In a 12 mm bore at up to 10 bar, this part turns air pressure into 113 N of push. It screws on an M4 stud, whose 4.17 mm plain journal reaches 3 mm into it, and clamps a magnet carrier with a 7.9 mm hub against the rod's shoulder. Measured from that clamped face, the stud ends at 9.9 mm. It carries a double-acting seal 12 x 7.6 x 2.2, a split guide ring 2.3 mm wide with a 10 mm bore, and a 4 x 1 O-ring that seals it to the rod. A rubber pad with a 5.8 mm bore, 2 mm thick, is bonded to its rear face, brings up to 390 N at the stop and must be centred. 3,000 are made a year.

The piston is turned from 6061-T6, because steel would draw aside the field of the magnet next to it, which the position sensors read. Weight doesn't decide it: steel would add only 3 g. Recess, pilot, thread and both ring grooves are cut in one chucking, which keeps the seal true to the rod.

The body is 11.5 mm across and 9.2 mm long. It clears the bore by 0.25 mm all round, so only seal and guide ring touch. The seal's groove is 7.6 mm across and the guide ring's 10 mm; both are 2.5 mm wide.

In the front face a recess 5.8 mm across and 1.8 mm deep holds the O-ring. Behind it a 4.2 mm pilot runs to 3.4 mm and sits on the journal, so the thread doesn't have to centre anything.

At the rear a 6 mm spigot, 0.8 mm high, stretches the pad's bore and centres it. It also carries the thread on to 10 mm from the front face, just past the stud's end. Two flats, 10 mm apart, take the spanner.

CAD program (build123d, mm):

```python
"""Piston. Screwed on the rod with thread lock, it clamps the magnet carrier on the rod's shoulder."""

from math import radians, tan
from build123d import *

BREAK = 0.3  # chamfer on mouths and edges
LEAD_ANGLE = 30  # of every lead-in that a seal passes
LEAD = 1 / tan(radians(LEAD_ANGLE))  # its length over its rise
BORE = 12
PISTON_D, PISTON_L, PISTON_GROOVE_W = 11.5, 9.2, 2.5
SEAL_GROOVE, SEAL_GROOVE_AT = 7.6, 0.8
GUIDE_GROOVE, GUIDE_GROOVE_AT = 10, 4.1
STATIC_RECESS, STATIC_RECESS_DEPTH = 5.8, 1.8  # for an O-ring 4 x 1
PILOT, PILOT_DEPTH = 4.2, 3.4  # centres the piston on the rod's journal
PISTON_FLATS, PISTON_FLATS_L = 10, 1.8
PAD_SPIGOT_L = 0.8
ROD = 6
STUD = 4


def half_section(*points):
    """An outline of (radius, z) points, to be revolved about Z."""
    with BuildSketch(Plane.XZ) as section:
        Polygon(*points, align=None)
    return section.sketch


def band(inner, outer, start, length):
    """The half section of a ring or a groove."""
    return half_section((inner / 2, start), (outer / 2, start), (outer / 2, start + length), (inner / 2, start + length))


def lead_in(mouth, d, at):
    """Half outline of the cone from a mouth at this depth down to the bore d."""
    return [(mouth / 2, at), (d / 2, at + LEAD * (mouth - d) / 2)]


with BuildPart() as piston:
    revolve(band(STUD, PISTON_D, 0, PISTON_L), Axis.Z)
    chamfer(piston.edges().filter_by(GeomType.CIRCLE).group_by(SortBy.RADIUS)[-1], BREAK)
    revolve(band(STUD, ROD, PISTON_L, PAD_SPIGOT_L), Axis.Z)
    revolve(band(SEAL_GROOVE, BORE, SEAL_GROOVE_AT, PISTON_GROOVE_W), Axis.Z, mode=Mode.SUBTRACT)
    revolve(band(GUIDE_GROOVE, BORE, GUIDE_GROOVE_AT, PISTON_GROOVE_W), Axis.Z, mode=Mode.SUBTRACT)
    revolve(half_section((0, 0), *lead_in(STATIC_RECESS + 2 * BREAK, STATIC_RECESS, 0), (STATIC_RECESS / 2, STATIC_RECESS_DEPTH),
                         (PILOT / 2, STATIC_RECESS_DEPTH), (PILOT / 2, PILOT_DEPTH), (0, PILOT_DEPTH)), Axis.Z, mode=Mode.SUBTRACT)
    with Locations((0, 0, PISTON_L)), GridLocations(1, PISTON_FLATS + BORE, 1, 2):
        Box(BORE, BORE, 2 * PISTON_FLATS_L, mode=Mode.SUBTRACT)

result = piston.part
```
